When a lift chain goes slack, a rocker tips and must push a safety switch open. This small part holds the switch on the trolley.

- It is carried by an upright steel plate, whose front face is the datum.
- The switch stands upright with its axis 10 mm in front of that face. It has a barrel threaded M12 × 1, 30 mm long, and a lock nut 17 mm across flats that tightens from below.
- The plunger's tip must stand 46 mm above the nut's seat, where it meets the rocker, and the height must be adjustable on the thread.
- If the plunger sticks, the rocker's spring presses on it with up to 250 N.
- The lift moves at 83 mm/s and may jolt.
- One per machine, 200 machines a year.

With the axis only 10 mm from the plate, a flat tab welded on edge is enough. It is 24 mm wide and 23 mm deep, laser cut from 6 mm S235.

Its hole is threaded M12 × 1. The barrel screws through it to set the plunger's height, and the nut locks it from below. Six millimetres hold six turns of the fine thread.

The nut measures 19.6 mm across its corners, so it just turns clear of the upright plate. The gap is 0.2 mm, which leaves no room for a bead under the tab: weld it with 3 mm fillets along the top and both ends only, and keep the underside bare. The top bead clears the barrel by 1 mm. The tab reaches 13 mm forward and 12 mm to each side of the axis, which gives the nut a full seat.

A stuck plunger puts 250 × 0.010 = 2.5 N·m on the weld line. On the tab's own 24 × 6² / 6 = 144 mm³ that is 17 MPa. The three beads, 2.1 mm thick at the throat, have a section modulus of about 45 mm³ and see 2500 / 45 = 56 MPa. That is still low for S235, so no gusset is needed.

The model, in CadQuery:

```python
"""Switch shelf. The origin lies on the switch's axis at the nut's seat, z up; the upright plate's front face is at y = 10."""

import cadquery as cq

PLATE = 6

shelf = (
    cq.Workplane("XY")
    .moveTo(0, (-13 + 10) / 2)
    .rect(24, 13 + 10)
    .extrude(PLATE)
    .faces(">Z")
    .workplane(origin=(0, 0, 0))
    .hole(2 * 6)
)

result = shelf
```
